The back frame of a wearable exoskeleton lifts off its hip frame for transport. At each of two uprights, this piece receives the upright and stands on the hip tube. Two are needed a year.

Heights are from the hip tube's axis.

- Below: a horizontal steel tube, 28 mm outside, running sideways. The piece is welded to it.
- Above: a vertical steel upright, 28 mm outside, with a plastic plug in its foot. The plug's face must come to rest at 22 mm, and the tube itself ends at 24 mm.
- The upright needs 80 mm of engagement and must slide in by hand after painting.
- An M8 bolt locks it, running sideways at 64 mm.
- Load: 30 N m fore and aft from the upright.
- The back plate's lowest ear starts at 142 mm; stay below it.

S235 suits the weld to the hip tube. I start from thick tube, 32 mm outside with a 25 mm bore, and turn a 28.5 mm seat 82 mm deep. That leaves half a millimetre for paint and hand assembly. The unbored 25 mm part below forms the ledge that stops the plug at 22 mm, so the bolt holes line up. A 0.8 mm chamfer leads the upright in.

The foot is coped to a 14 mm radius and wraps the upper half of the hip tube, which gives a long weld all round instead of a line on the crest.

The wall is 1.75 mm. With a section modulus of 1,193 mm³, 30 N m makes 25 MPa. The 8.5 mm cross hole runs sideways, so it lies on the neutral axis for fore-and-aft bending. The top ends 104 mm above the hip tube's axis, well under the back plate.

The part in build123d (millimetres):

```python
"""Module socket. z = 0 is the bottom of its foot, 2 above the hip tube's axis; y runs sideways."""

from build123d import *

TUBE = 28
UPRIGHT_FOOT = 24
PLUG_HEAD = 2
SOCKET_D, SOCKET_BORE, SOCKET_DEPTH = 32, 28.5, 80 + PLUG_HEAD  # the joint between the modules
SOCKET_FOOT, SOCKET_STOCK_BORE, SOCKET_LEAD, LOCK_Z, LOCK_HOLE = 2, 25, 0.8, 64, 8.5  # each socket stands astride the hip tube
ON_TOP = (Align.CENTER, Align.CENTER, Align.MIN)
Y = Vector(0, 1, 0)
Z = Vector(0, 0, 1)


def drilled(holes):
    """Cutters for holes given as (mouth, direction, diameter, depth)."""
    return [Solid.make_cylinder(d / 2, depth, Plane(origin=at, z_dir=along)) for at, along, d, depth in holes]


def cross_hole(z, toward, d, across=TUBE):
    """A hole right through a tube or a stem that lies along z."""
    return (toward * (across / 2) + Z * z, -toward, d, across)


SOCKET_LENGTH = UPRIGHT_FOOT - PLUG_HEAD + SOCKET_DEPTH - SOCKET_FOOT
SOCKET_LOCK = cross_hole(LOCK_Z - SOCKET_FOOT, Y, LOCK_HOLE, SOCKET_D)

with BuildPart() as part:
    Cylinder(SOCKET_D / 2, SOCKET_LENGTH, align=ON_TOP)
    with Locations((0, 0, SOCKET_LENGTH)):
        CounterBoreHole(SOCKET_STOCK_BORE / 2, SOCKET_BORE / 2, SOCKET_DEPTH)
    chamfer(part.edges().filter_by(GeomType.CIRCLE).group_by(Axis.Z)[-1].sort_by(SortBy.RADIUS)[0], SOCKET_LEAD)
    with Locations((0, 0, -SOCKET_FOOT)):  # the saddle wraps the upper half of the hip tube
        Cylinder(TUBE / 2, 2 * SOCKET_D, rotation=(90, 0, 0), mode=Mode.SUBTRACT)
    add(drilled([SOCKET_LOCK]), mode=Mode.SUBTRACT)

result = part.part
```
